- Holds the ball stud at the foot of one leg of a motion platform on the base plate.
- Datum: centre of the flange's underside; x points the way the stud leans.
- Stud: M12 × 1.25, 20 long under a Ø19 shoulder. It leans 20° from the vertical. Its ball centre lies at x 12.3, 40.8 up, and 28 beyond the shoulder.
- Base plate: Ø24 through hole, M6 threads on a 30 square, and a Ø3.2 × 5 hole at x 17.5 for a spring pin Ø3 × 10. The flange must seat one way only.
- Loads: 1005 N push and 844 N pull through the ball. If the joint is driven onto its stop, about 160 N m (estimate).
- The next flange's centre is 116 away.
- 30 a year.

A flat plate with an upright thread would waste 20° of the joint's swing, so the flange carries a slanted seat. I mill it from 6061-T6, since 30 a year don't justify a pattern.

The plate is 46 square and 7 thick. On a stop landing, two bolts 38 from the far edge hold 160 N m with about 2.1 kN each, which M6 bolts bear easily.

A Ø24 hub rises from the plate and is cut off square to the stud's axis. It is just wide enough: the Ø19 shoulder, off centre on the slope, comes within 0.4 of its edge. The thread runs on through the pilot below, so the stud engages over about 16.

The pilot is Ø23.9 × 5 and centres the flange. Four bolts on a square would allow four positions; the single pin hole at x 17.5 leaves one.

The part in CadQuery (millimetres):

```python
"""Foot flange."""

import cadquery as cq

flange_w, flange_t, flange_corner, bolt_square = 46, 7, 4, 30
pilot_d = 24
pilot_h = 5
pilot_play = 0.1
pin_d = 3
pin_x = 17.5
stud_lean, stud_cross, stud_seat = 20, 7, 8  # the stud's axis crosses the flange's at stud_cross; its seat lies stud_seat further on
joint_thread = 12
m6_clear = 6.6

stud_axis = cq.Workplane("XY", origin=(0, 0, stud_cross)).transformed(rotate=(0, stud_lean, 0))  # on a flange
bolt_hole = m6_clear

flange = (
    cq.Workplane("XY")
    .rect(flange_w, flange_w)
    .extrude(flange_t)
    .edges("|Z")
    .fillet(flange_corner)
    .faces(">Z")
    .workplane(origin=(0, 0, flange_t))
    .rect(bolt_square, bolt_square, forConstruction=True)
    .vertices()
    .hole(bolt_hole)
    .pushPoints([(pin_x, 0)])
    .hole(pin_d)
)

pilot = (
    cq.Workplane("XY")
    .circle((pilot_d - pilot_play) / 2)
    .extrude(-pilot_h)
    .faces("<Z")
    .edges()
    .chamfer(0.5)
)
boss = cq.Workplane("XY").circle(pilot_d / 2).extrude(pilot_d)

above_seat = stud_axis.workplane(offset=stud_seat).rect(2 * pilot_d, 2 * pilot_d).extrude(pilot_d)
stud_hole = stud_axis.circle(joint_thread / 2).extrude(pilot_d, both=True)

result = flange.union(pilot).union(boss).cut(above_seat).cut(stud_hole)
```
